The hung outer cover of a wall-mounted charger needs its left side closed, without visible screws, in sun, rain, −20 to +50 °C and under 20 J blows; 20,000 are made a year. With Y from the cover's lower edge, Z from the wall and X from the centre line, it joins the 2.5 mm thick edge of a front panel that runs from Y 0, Z 111 round a front at Z 130 to Y 420, Z 75.5; this edge is bowed, at X 97.3 in mid-height and about 91 at the ends, and has a 6 × 1.7 mm gate mark, up to 0.7 high, at Y 210, Z 128.4. Near the top it must hook behind a case flange (back face Z 62, front face Z 64.5, top Y 392, side edge 0.3 mm inside the panel's), in front of the case's rear wall (front face Z 59), and, once the cover is unscrewed, drop 1.6 mm onto a ledge at Y 385.9, carrying half of a cover of at most 0.5 kg.

Sunlight decides the material: ASA keeps its colour and toughness through years of sun. Frost is its weak spot: it loses much of its impact strength at −20 °C, and nothing here shows that 2 mm then takes a 20 J blow. Moulded cheeks, bonded to their front panel, must be struck at that temperature before the cover is sold; if they crack, the cheek needs a tougher blend of ASA and polycarbonate. The cheek is injection moulded, 2 mm thick, in a tool that opens sideways, so the sunk side panel and the hook need no slides.

The panel lies 3 mm deep inside an 11 mm rim, and the step between them stiffens the thin side. On the inside, a 1.3 mm rib follows the front panel 2.6 mm from the outline. The panel's 2.5 mm edge drops in between outline and rib, which locates it for bonding. A pocket 0.7 mm deep clears the gate mark and leaves 1.3 mm of wall on the outside.

The hook is 5 × 2.4 mm and stands 3 mm inward, so it reaches 2.7 mm behind the flange with 0.3 mm of play. Its underside is at Y 387.5, which gives the 1.6 mm drop. Half the cover weighs 2.5 N; over 11 mm² that is 0.2 MPa of shear.

The part in build123d (millimetres):

```python
"""Left cheek."""

from functools import cache
from math import radians, tan
from build123d import *

WIDTH, HEIGHT, DEPTH = 200, 420, 130
WALL = 3
LEAST_DRAFT = 0.55
SKIN = 2.5
COVER_BACK = 56
SLOPE, PEAK_R, KNEE_R = 31, 19, 16
TOP_PEAK, LOW_PEAK = COVER_BACK + PEAK_R, DEPTH - PEAK_R
BOW = 6.5
CHEEK, RIM, SUNK = 2, 11, 3
HOOK_Y = 390
HOOK = 5
GATE_W, GATE_H, GATE_ROOM = 6, 1.7, 0.7  # edge gates, and the room for a gate's vestige
SPLIT = 62


def prism(sketch, z0, z1, draft=0):
    """The sketch from z0 to z1, narrowing toward z1 by the draft."""
    with BuildPart() as p:
        with BuildSketch(Plane.XY.offset(z0)):
            add(sketch)
        extrude(amount=z1 - z0)
        if draft:
            sides = [f for f in faces() if abs(f.normal_at().Z) < 0.5]
            add(p.part.solid().draft(sides, Plane((0, 0, z0), z_dir=(0, 0, z1 - z0)), draft), mode=Mode.REPLACE)
    return p.part


def plate(w, h, r, x=0, y=0):
    with BuildSketch() as s, Locations((x, y)):
        RectangleRounded(w, h, r) if r else Rectangle(w, h)
    return s.sketch


def across(sketch, width=WIDTH + 10):
    """A side view, drawn in (Y, Z), extruded across the product."""
    with BuildPart() as p:
        with BuildSketch(Plane.YZ):
            add(sketch)
        extrude(amount=width / 2, both=True)
    return p.part


def side_view(inset=0):
    """The cover's rounded parallelogram."""
    tip = PEAK_R / tan(radians(45 - SLOPE / 2)) - PEAK_R
    fall = (DEPTH - COVER_BACK) * tan(radians(SLOPE))
    with BuildSketch() as s:
        Polygon((fall - tip, COVER_BACK), (HEIGHT + tip, COVER_BACK), (HEIGHT + tip - fall, DEPTH), (-tip, DEPTH), align=None)
        fillet(vertices().sort_by(Axis.X)[1:3], KNEE_R)
        fillet([v for v in vertices() if not 0 < v.X < HEIGHT], PEAK_R)
        if inset:
            offset(amount=-inset)
    return s.sketch


@cache
def bow(inset, past=10):
    """All that lies between the bowed sides, which close in slightly toward the front."""
    sag = BOW * (1 + 2 * past / HEIGHT) ** 2
    x = WIDTH / 2 - inset + past * tan(radians(LEAST_DRAFT))
    with BuildSketch() as s:
        with BuildLine():
            for side in (-1, 1):
                ThreePointArc((side * (x - sag), -past), (side * x, HEIGHT / 2), (side * (x - sag), HEIGHT + past))
            for y in (-past, HEIGHT + past):
                Line((sag - x, y), (x - sag, y))
        make_face()
    return prism(s.sketch, COVER_BACK - past, DEPTH + past, LEAST_DRAFT)


@cache
def make_right_cheek():
    with BuildSketch() as back:  # rib that the fascia is bonded to, and hook
        add(side_view(SKIN + 0.1) - side_view(SKIN + 1.4))
        Polygon((0, 0), (HEIGHT, 0), (HEIGHT, TOP_PEAK + 2), (0, LOW_PEAK + 2), align=None, mode=Mode.SUBTRACT)
        add(side_view(RIM - CHEEK))
        with Locations((HOOK_Y, SPLIT - WALL / 2)):
            RectangleRounded(HOOK, WALL - 0.6, 1)
    with BuildPart() as p:
        add(across(side_view()) - bow(CHEEK))
        add(across(back.sketch) - bow(CHEEK + SUNK))
        add(across(side_view(RIM)) - bow(SUNK), mode=Mode.SUBTRACT)
        add(bow(0), mode=Mode.INTERSECT)
        split(bisect_by=Plane.YZ)
        outside = max((f for f in faces() if f.inner_wires()), key=lambda f: f.bounding_box().max.X)
        fillet(outside.edges(), 0.8)
        pocket = plate(GATE_W + 3, GATE_H + 0.3, 0, HEIGHT / 2, DEPTH - SKIN + (GATE_H + 0.1) / 2)  # over the fascia's gate
        add(across(pocket) & bow(CHEEK - GATE_ROOM), mode=Mode.SUBTRACT)
    return p.part


result = mirror(make_right_cheek(), Plane.YZ)
```
